Users of a small air gripper set its speed with a screwdriver, on a throttle screw in the housing. Depths are from the housing's outer face.

- The hole is 4.5 mm wide to 3 mm deep, threaded M2.5 x 0.35 from there to 5.8 mm, then 2.15 mm wide to 7 mm. Air at up to 0.6 MPa arrives in this last room.
- It leaves through a 1.0 mm hole whose edge lies 7.2 mm deep. The screw must meter that hole finely and be able to shut it.
- An O-ring, 3 x 0.8 mm, seals the wide part and must keep the setting.
- At the working setting the head lies 0.4 mm below the face.
- 1,000 a year.

A slim cone gives the fine control. It narrows from 1.3 to 0.7 mm at 12 degrees a side, so a full turn of 0.35 mm changes the gap by only π × 1 × 0.35 × sin 12° = 0.23 mm².

The needle is 7.36 mm long, which puts the cone 0.15 mm off its seat at the working setting. The collar then still has 0.5 mm to the step in the hole, so the cone shuts first.

Cone, thread and seal groove are turned in one chucking from C360 brass, which keeps them in line; slotting and nickel plating follow. The groove's 3.2 mm root leaves 0.65 mm for the 0.8 mm cord, and that squeeze also holds the setting. A relief 2 mm in diameter separates collar and thread. The slot is 1 mm wide and 0.5 deep.

The part in CadQuery (millimetres):

```python
"""Speed needle. Z runs inward from the slotted face, which lies 0.4 mm below the housing's outer face at the working setting."""

from math import radians, tan
import cadquery as cq

M2, M2_5, M3, M4, M5 = 2, 2.5, 3, 4, 5
CORE = {M2: 1.6, M2_5: 2.15, M3: 2.5, M4: 3.3, M5: 4.2}
DRILL_POINT = 140
FINE_EDGE = 0.15
BORE_RAMP = 30
GLAND_D = 4.5
NEEDLE_ROOM = 7
ORIFICE_D = 1
NEEDLE_SUNK = 0.4
NEEDLE_HEAD_D = 4.4
NEEDLE_HEAD_L, NEEDLE_SEAL_Z, NEEDLE_GROOVE_W, NEEDLE_SEAL_ROOT = 2.1, 0.8, 1, 3.2
NEEDLE_COLLAR_D, NEEDLE_RELIEF_D, NEEDLE_RELIEF_L, NEEDLE_THREAD_END = 4.2, 2, 0.85, 4.4
NEEDLE_NECK_D, NEEDLE_TIP_D, NEEDLE_CONE, NEEDLE_LIFT = 1.3, 0.7, 12, 0.15
NEEDLE_SLOT = (1, 0.5)


def point_length(d):
    """The length of a drill's point."""
    return d / 2 / tan(radians(DRILL_POINT / 2))


def ramp_length(large, small, slope=BORE_RAMP):
    """The length of a lead-in between two diameters."""
    return (large - small) / 2 / tan(radians(slope))


ORIFICE_DEPTH = NEEDLE_ROOM + point_length(CORE[M2_5] - ORIFICE_D)
NEEDLE_CONE_L = ramp_length(NEEDLE_NECK_D, NEEDLE_TIP_D, NEEDLE_CONE)
NEEDLE_L = round(ORIFICE_DEPTH - NEEDLE_LIFT - NEEDLE_SUNK + ramp_length(ORIFICE_D, NEEDLE_TIP_D, NEEDLE_CONE), 2)
BASE = (True, True, False)


def half_section(*corners):
    """The half section of a round piece, from (diameter, z) corners."""
    return cq.Workplane("XZ").polyline([(d / 2, z) for d, z in corners]).close()


def groove(body, inner, outer, z, width):
    """Cuts a square groove between two diameters."""
    section = half_section((inner, z), (outer, z), (outer, z + width), (inner, z + width))
    return body.cut(section.revolve(360, (0, 0), (0, 1)))


relief = NEEDLE_HEAD_L + NEEDLE_RELIEF_L
# The slim cone meters the air; the seal's friction keeps the setting
needle = half_section(
    (0, 0), (NEEDLE_HEAD_D - 2 * FINE_EDGE, 0), (NEEDLE_HEAD_D, FINE_EDGE),
    (NEEDLE_HEAD_D, NEEDLE_SEAL_Z), (NEEDLE_COLLAR_D, NEEDLE_SEAL_Z),
    (NEEDLE_COLLAR_D, NEEDLE_HEAD_L), (NEEDLE_RELIEF_D, NEEDLE_HEAD_L), (NEEDLE_RELIEF_D, relief),
    (M2_5, relief), (M2_5, NEEDLE_THREAD_END - FINE_EDGE), (M2_5 - 2 * FINE_EDGE, NEEDLE_THREAD_END),
    (NEEDLE_NECK_D, NEEDLE_THREAD_END), (NEEDLE_NECK_D, NEEDLE_L - NEEDLE_CONE_L),
    (NEEDLE_TIP_D, NEEDLE_L), (0, NEEDLE_L),
).revolve(360, (0, 0), (0, 1))
needle = groove(needle, NEEDLE_SEAL_ROOT, GLAND_D, NEEDLE_SEAL_Z, NEEDLE_GROOVE_W)
needle = needle.cut(cq.Workplane("XY").box(GLAND_D, *NEEDLE_SLOT, centered=BASE))

result = needle
```
